Design the start button on top of a floor robot. It passes through a glass plate and works a small key on the circuit board far below.

Heights are in mm from the glass's underside, up positive, all on one axis. The glass is 2 thick, with a hole of 22.2. Below it the shell has a round cup, 25.8 across, with its floor at −4.2. A guide hole runs on from there to −12, 4.5 wide at the top and 4.3 at the bottom. The key's top is at −23.4 and it moves 0.3.

The button must not fall out when the robot is turned over, must not rattle against the edge of the glass, and a thumb pressed hard on it must not crack the board. Dry indoor use, 60,000 a year.

One ABS moulding does it: a cap, a retaining flange and a long stem.

The cap is 20 mm across, 1.1 mm clear of the glass all round, and stands 0.5 mm proud so a finger finds it. A flange of 25 mm lies under the glass and overlaps its hole by 1.4 mm, so the button can't drop out. It rests 0.5 mm below the glass, because the stem stands on the key and the glass must not hold it down.

The stem reaches to −23.4. It tapers from 4.1 to 3.6 mm, which is its draft, and runs with about 0.25 mm of room per side in the guide.

For the hard thumb there is a skirt under the cap. It ends 0.9 mm above the cup's floor. The key bottoms after 0.3; the board may then give by 0.6 before the skirt lands and the shell takes the load.

CAD program (build123d, mm):

```python
"""Button. It rests on the key, clear of the glass; its skirt lands in the cup before a hard press harms the board.
Heights here are from the floor the robot stands on: the glass's underside, the brief's zero, is at 74."""

from build123d import *

HEIGHT = 76
GLASS = 74
BUTTON_D = 20
BUTTON_PLAY = 0.5
BOARD_Z = 44
BOARD_T = 1.6
KEY_TOP = BOARD_Z + BOARD_T + 5


def poly(*points, r=0):
    clockwise = sum(a[0] * b[1] - a[1] * b[0] for a, b in zip(points, points[1:] + points[:1])) < 0
    with BuildSketch() as s:
        Polygon(*(points[::-1] if clockwise else points), align=None)
        if r:
            fillet(s.vertices(), r)
    return s.sketch


def turned(*profile, at=(0, 0)):
    """A profile of (radius, height) revolved about the upright through at; a third size rounds that corner."""
    section = poly(*[corner[:2] for corner in profile]).face()
    for *corner, r in [corner for corner in profile if len(corner) == 3]:
        section = section.fillet_2d(r, section.vertices().sort_by_distance((*corner, 0))[:1])
    return Pos(*at) * Rot(0, 0, -100) * revolve(Plane.XZ * section, Axis.Z, mode=Mode.PRIVATE).solid()


r, flange = BUTTON_D / 2, GLASS - BUTTON_PLAY
with BuildPart() as p:
    add(turned((0, KEY_TOP), (1.8, KEY_TOP), (2.05, 74.6), (r - 1.6, 74.6), (r - 1.5, 70.7), (r - 0.05, 70.7), (r, flange - 1.4), (r + 2.5, flange - 1.4), (r + 2.5, flange), (r, flange),
               (r - 0.05, HEIGHT + 0.1), (r - 0.5, HEIGHT + 0.5), (0, HEIGHT + 0.5)))

result = p.part
```
